Design the folding arm of a 27 g quadcopter; all four corners use the same one. It holds a motor, hides its two 0.5 leads and is the leg. Datum: fold axis, x toward the motor, z = 0 at the ground.

- **Pivot:** a 5.8 boss from z = 12.6 to 15.6, then a 3.4 post up to a ceiling at 18.7. Room round the axis is 4.5 in radius. The leads leave upward through a gap in the ceiling, from 140° to 200° from the open arm.
- **Notches in the boss:** 46° wide between the centres of their shoulders, which are rounded 0.3, and 0.6 deep, centred at 204.6° and 347.4° from the open arm. The arm turns 120° anticlockwise and must stay put at both ends, yet give way to roughly 1 N at the motor.
- **Stops:** walls that meet the arm's flanks 2.3 off centre at the axis and 3.0 at x = 12.6.
- **Motor:** 6 x 15 can on x = 15.2, top at z = 23.0, leads at the bottom. The propeller's blades turn above z = 24. Thrust is 0.12 N, stall torque 1.3 mN m.

It hits furniture often. 800,000 a year.

The arm needs a spring, a snap and toughness in one piece, so it is moulded in PA6.

The root is 5.9 high, which leaves 0.2 of end play. A slit frees part of its rim as a finger. The finger's bump lifts 0.4 over the boss and stays 0.2 loaded in each notch. I estimate 12 mN m to fold the open arm, or 0.8 N at the motor, well above the 1.3 mN m of a stall. Wear is to be tested.

The beam is a channel open below, with a 0.9 top. The leads run inside it, through a gripping rib and round the post in a floored trough.

The motor goes in from below against a lip. Four ribs at 5.92 grip the can, and two barbs snap 0.3 under it. Windows at the pod's top let mould steel form the barbs' upper faces. Slots open the skirt. The pod's slanted bottom runs into a foot that reaches the ground, with the leads behind it. A small bridge outside gives a fingernail a hold.

CAD program (CadQuery, mm):

```python
"""Arm."""

import math
import cadquery as cq

REACH = 15.2  # fold axis to rotor axis
WALL = 1
SLIGHT_DRAFT = 0.5
GAP = 0.1
RIM_Z = 11.6
FLOOR_Z = RIM_Z + WALL
CEILING_Z = 18.7
END_PLAY = 0.1
PIVOT_PLAY = 0.06
ARM_Z, ARM_TOP, ROOT_R = FLOOR_Z + END_PLAY, CEILING_Z - END_PLAY, 4.15
BEAM_ROOT, BEAM_END = 2.3, 3  # half widths at the fold axis and at the pod
BEAM_LENGTH = 12.6
BOSS_R = 2.9
BOSS_Z = 15.6
POST_D = 3.4
LEAD_IN = 0.3
HUB_R, HUB_Z, WEB_Z = 2.45, BOSS_Z + 0.15, ARM_TOP - 0.9
WAY_R = 2.9
WAY_Z = 16.5
WAY_END = 176
TUNNEL_X, TUNNEL_Y, PINCH_X, PINCH_SLOT = 3.8, (0, 1.3), 7.2, 0.4  # where the leads enter the root's trough, and a slotted rib that grips them
FINGER_SLIT, FINGER_TIP, FINGER_FULL, FINGER_ROOT = 188, 198, 262, 324  # angles on the arm
FINGER_INSIDE, FINGER_OUTSIDE = (3.25, 3.2), 3.9  # radii: inside at tip and root, outside at the tip
BUMP_ANGLE = 216
BUMP_R = 0.7
BUMP_LIFT = 0.4
POD_R, POD_TOP, POD_SKIRT_Z, POD_LIP, POD_HOLE_D = 3.95, 23.9, 6.8, 0.9, 3.9
WINDOW_Z, WINDOW_R, WINDOWS = 19.9, 2.65, ((19, 66), (108, 152))
SLOT_W, SLOT_Z = 1.5, (6.8, 13.3)
BRIDGE_R, BRIDGE_W, BRIDGE_Z, BRIDGE_BAR = 5.1, 4.7, (14.8, 18.3), 0.9
FIN_X, FIN_BACK, FIN_FRONT = 10.5, 1.45, 2.1  # the foot's back, and its half widths
SOLE = ((11.9, -0.8), (15.1, 3.7), (19.4, 6.3))  # the slant under the pod
GROOVE_W, GROOVE_X, GROOVE_Z, GROOVE_SILL = 1.3, 11.3, 7.5, 4.8  # way of the leads
MOTOR_GRIP, BORE_DRAFT = 0.08, 0.55
CRUSH_RIBS, CRUSH_R, CRUSH_Z = (-87, 0, 87, 180), 0.4, 14.5  # four ribs in the drafted bore grip the can
BARB_R, BARB_L, BARB_SPAN = 2.7, 1.9, (21, 37)  # a barb below each outer window snaps 0.3 in under the can
MOTOR_D = 6
MOTOR_L = 15
MOTOR_Z = POD_TOP - POD_LIP
BARB_Z = MOTOR_Z - MOTOR_L - GAP
LEAD_D = 0.5


def polar(radius, angle):
    return (radius * math.cos(math.radians(angle)), radius * math.sin(math.radians(angle)))


def lean(height, angle):
    return height * math.tan(math.radians(angle))


def turned(points, degrees=360):
    """A section in radius and height, revolved about z."""
    return cq.Workplane("XZ").polyline(points).close().revolve(degrees, (0, 0), (0, 1))


def cone(bottom, top, z0, z1, center=(0, 0)):
    return cq.Workplane(obj=cq.Solid.makeCone(bottom, top, z1 - z0, cq.Vector(center[0], center[1], z0)))


def oblong(x0, x1, half, z0, z1, draft=0):
    return (
        cq.Workplane("XY", origin=((x0 + x1) / 2, 0, z0))
        .rect(x1 - x0, 2 * half)
        .extrude(z1 - z0, taper=draft)
    )


def wedge(radius, start, end, z0, z1, draft):
    """It narrows from z0 to z1 by the draft."""
    rim = [polar(radius, angle) for angle in (start, (start + end) / 2, end)]
    return cq.Workplane("XY", origin=(0, 0, z0)).polyline([(0, 0), *rim]).close().extrude(z1 - z0, taper=draft)


def beam_side(x):
    return BEAM_ROOT + (BEAM_END - BEAM_ROOT) * x / BEAM_LENGTH


def pod_windows(z=WINDOW_Z):
    angles = [(a, b) for a, b in WINDOWS] + [(-b, -a) for a, b in WINDOWS]
    top = POD_TOP + GAP
    core = cone(WINDOW_R + lean(top - z, SLIGHT_DRAFT), WINDOW_R, z, top)
    return [wedge(2 * POD_R, a, b, top, z, SLIGHT_DRAFT).cut(core).translate((REACH, 0, 0)) for a, b in angles]


def pod_slots(length=2 * POD_R):
    """Outward, then to either side."""
    slot = (
        cq.Workplane("YZ", origin=(MOTOR_D / 2 - 3 * GAP, 0, sum(SLOT_Z) / 2))
        .rect(SLOT_W, SLOT_Z[1] - SLOT_Z[0])
        .extrude(length)
    )
    return [slot.rotate((0, 0, 0), (0, 0, 1), angle).translate((REACH, 0, 0)) for angle in (0, 90, -90)]


def lead_window(back=FIN_X):
    return oblong(back, BEAM_LENGTH, GROOVE_W / 2 + GAP / 2, GROOVE_SILL, GROOVE_Z)


def bore_at(z):
    return (MOTOR_D - MOTOR_GRIP) / 2 + lean(MOTOR_Z - z, BORE_DRAFT)


def under_outer_windows(*corners, grow=0):
    """A section in radius and height, swept round the pod's axis below both outer windows."""
    swept = turned(corners, BARB_SPAN[1] - BARB_SPAN[0] + 2 * grow)
    return [
        swept.rotate((0, 0, 0), (0, 0, 1), angle - grow).translate((REACH, 0, 0))
        for angle in (BARB_SPAN[0], -BARB_SPAN[1])
    ]


def motor_barbs():
    wall = bore_at(BARB_Z - BARB_L) + GAP / 2
    return under_outer_windows((BARB_R, BARB_Z), (BARB_R, BARB_Z - 3 * GAP), (wall, BARB_Z - BARB_L), (wall, BARB_Z))


def barb_blades(top=WINDOW_Z + 1):
    """The steel that forms the barbs' square tops comes down through the windows, in a shallow groove of the bore."""
    wall = bore_at(BARB_Z) + GAP / 4
    return under_outer_windows((BARB_R, top), (BARB_R, BARB_Z), (wall, BARB_Z), (wall + lean(top - BARB_Z, SLIGHT_DRAFT), top), grow=1)


def finger_gap():
    """It frees the detent's finger from the hub, and thins its hidden end."""
    tip, root, far = *FINGER_INSIDE, 2 * ROOT_R
    slope = lean(ARM_TOP - ARM_Z, SLIGHT_DRAFT)

    def finger_side(points, growth):
        arc = cq.Edge.makeThreePointArc(*[cq.Vector(*point) for point in points])
        center = arc.arcCenter()
        return cone(arc.radius(), arc.radius() + growth, ARM_Z, ARM_TOP, (center.x, center.y))

    def opening(end):
        return wedge(far, FINGER_SLIT, end, ARM_Z, ARM_TOP, -SLIGHT_DRAFT)

    inside = finger_side(
        (polar(root, FINGER_ROOT), polar((tip + root) / 2, (FINGER_ROOT + FINGER_TIP) / 2), polar(tip, FINGER_TIP)),
        slope,
    )
    outside = finger_side(
        (
            polar(FINGER_OUTSIDE, FINGER_TIP),
            polar((FINGER_OUTSIDE + ROOT_R) / 2, (FINGER_TIP + FINGER_FULL) / 2),
            polar(ROOT_R + GAP / 2, FINGER_FULL),
        ),
        -slope,
    )
    hub = cone(HUB_R, HUB_R - slope, ARM_Z, ARM_TOP)
    return (
        opening(FINGER_ROOT).intersect(inside)
        .union(opening(FINGER_FULL).cut(outside))
        .union(opening(FINGER_TIP))
        .cut(hub)
    )


def bump_axis():
    return polar(BOSS_R - BUMP_LIFT + BUMP_R, BUMP_ANGLE)


def lead_trough():
    """Open to the roof, and closed by a floor from the boss and its detent."""
    inner = POST_D / 2 - 2 * GAP
    trough = (
        cq.Workplane("XY", origin=(0, 0, WAY_Z))
        .moveTo(inner, 0)
        .lineTo(WAY_R, 0)
        .threePointArc(polar(WAY_R, WAY_END / 2), polar(WAY_R, WAY_END))
        .lineTo(*polar(inner, WAY_END))
        .threePointArc(polar(inner, WAY_END / 2), (inner, 0))
        .close()
        .extrude(ARM_TOP - WAY_Z)
    )
    tunnel = (
        cq.Workplane("XY", origin=(0, 0, WAY_Z))
        .polyline([(HUB_R - GAP, TUNNEL_Y[0]), (TUNNEL_X + 2 * GAP, TUNNEL_Y[0]), (TUNNEL_X + 2 * GAP, TUNNEL_Y[1]), polar(WAY_R - GAP, 55)])
        .close()
        .extrude(ARM_TOP - WAY_Z)
    )
    return trough.union(tunnel)


def make_arm():
    """The fold axis is z, and the pod stands on +x."""
    pod = turned([
        (0, 0), (POD_R - 0.4, 0), (POD_R - lean(ARM_Z - POD_SKIRT_Z, SLIGHT_DRAFT), POD_SKIRT_Z), (POD_R, ARM_Z),
        (POD_R - lean(POD_TOP - ARM_Z, 0.75), POD_TOP), (0, POD_TOP),
    ]).edges(">Z").fillet(0.5)
    bridge = (
        cone(BRIDGE_R, BRIDGE_R - GAP / 2, *BRIDGE_Z)
        .intersect(oblong(0, BRIDGE_R + 1, BRIDGE_W / 2, *BRIDGE_Z))
        .cut(oblong(0, BRIDGE_R + 1, BRIDGE_W / 2 - BRIDGE_BAR, BRIDGE_Z[0], BRIDGE_Z[1] - BRIDGE_BAR))
    )

    # Root and beam
    outline = (
        cq.Sketch()
        .polygon([(0, -BEAM_ROOT), (BEAM_LENGTH, -BEAM_END), (BEAM_LENGTH, BEAM_END), (0, BEAM_ROOT), (0, -BEAM_ROOT)])
        .circle(ROOT_R)
        .clean()
    )
    arm = (
        cq.Workplane("XY", origin=(0, 0, ARM_Z))
        .placeSketch(outline)
        .extrude(ARM_TOP - ARM_Z, taper=SLIGHT_DRAFT)
        .faces(">Z")
        .edges()
        .chamfer(2 * GAP)
    )

    # Pod, fin and slanted sole
    arm = arm.union(pod.translate((REACH, 0, 0))).union(bridge.translate((REACH, 0, 0)))
    fin = (
        cq.Workplane("XY", origin=(0, 0, ARM_Z))
        .polyline([(FIN_X, -FIN_BACK), (BEAM_LENGTH, -FIN_FRONT), (BEAM_LENGTH, FIN_FRONT), (FIN_X, FIN_BACK)])
        .close()
        .extrude(-ARM_Z, taper=SLIGHT_DRAFT)
    )
    sole = (
        cq.Workplane("XZ", origin=(0, BRIDGE_R, 0))
        .polyline([(FIN_X - 1, -2), (FIN_X - 1, 2.4), *SOLE, (SOLE[-1][0], -2)])
        .close()
        .extrude(2 * BRIDGE_R)
    )
    for (x, z), radius in zip(SOLE, (1.1, 12)):
        sole = sole.edges("|Y").edges(cq.selectors.NearestToPointSelector((x, 0, z))).fillet(radius)
    skirt = (
        cq.Workplane("YZ")
        .rect(2 * BRIDGE_R, 2 * POD_SKIRT_Z)
        .extrude(REACH + BRIDGE_R)
        .cut(
            cq.Workplane("YZ", origin=(0, 0, POD_SKIRT_Z + 1))
            .ellipse(POD_R + GAP, POD_SKIRT_Z + 1.6)
            .extrude(REACH + BRIDGE_R)
        )
    )
    arm = arm.union(fin).cut(sole).cut(skirt)

    # Seat for the 6 mm can, which goes in from below and is caught between the lip and two barbs
    seat = bore_at(MOTOR_Z)
    bore = turned([(0, -1), (bore_at(-1), -1), (seat, MOTOR_Z), (POD_HOLE_D / 2, MOTOR_Z), (POD_HOLE_D / 2, POD_TOP), (0, POD_TOP)])
    arm = arm.cut(bore.translate((REACH, 0, 0)))
    rib = turned([(0, CRUSH_Z - 1), (GAP, CRUSH_Z - 1), (CRUSH_R, CRUSH_Z), (CRUSH_R, WINDOW_Z), (0, WINDOW_Z)])
    for angle in CRUSH_RIBS:
        x, y = polar(seat + CRUSH_R, angle)
        arm = arm.union(rib.translate((REACH + x, y, 0)))
    for opening in pod_windows() + pod_slots() + barb_blades():
        arm = arm.cut(opening)
    for barb in motor_barbs():
        arm = arm.union(barb)

    # The leads run up behind the fin, along under the beam and into the root's trough
    ends = (TUNNEL_X, FIN_X - GAP)
    tunnel = (
        cq.Workplane("XY", origin=(0, 0, ARM_Z))
        .polyline([(x, WALL - beam_side(x)) for x in ends] + [(x, beam_side(x) - WALL) for x in ends[::-1]])
        .close()
        .extrude(WEB_Z - ARM_Z, taper=SLIGHT_DRAFT)
    )
    arm = arm.cut(tunnel)
    for way in (1, -1):
        pinch = cq.Workplane("XY", origin=(PINCH_X, way * (PINCH_SLOT / 2 + BEAM_ROOT / 2 - WALL / 4), WEB_Z - 4 * LEAD_D)).box(
            0.7, BEAM_ROOT - WALL / 2, 4 * LEAD_D, centered=(True, True, False)
        )
        arm = arm.union(pinch)
    arm = (
        arm.cut(oblong(FIN_X - 1, GROOVE_X, GROOVE_W / 2, -1, WEB_Z, SLIGHT_DRAFT))
        .cut(lead_window())
        .cut(lead_trough())
    )

    # Stepped bore for the boss and the post, and the detent's finger with its bump
    wide, narrow = BOSS_R + PIVOT_PLAY, POST_D / 2 + PIVOT_PLAY
    pivot = turned([
        (0, ARM_Z), (wide + LEAD_IN / 2, ARM_Z), (wide, ARM_Z + LEAD_IN), (wide, HUB_Z), (narrow, HUB_Z),
        (narrow, ARM_TOP - LEAD_IN), (narrow + LEAD_IN, ARM_TOP), (0, ARM_TOP),
    ])
    bump = turned([
        (0, ARM_Z), (BUMP_R - LEAD_IN, ARM_Z), (BUMP_R, ARM_Z + LEAD_IN), (BUMP_R, BOSS_Z - GAP), (0, BOSS_Z - GAP),
    ])
    return arm.cut(pivot).cut(finger_gap()).union(bump.translate((*bump_axis(), 0)))


result = make_arm()
```
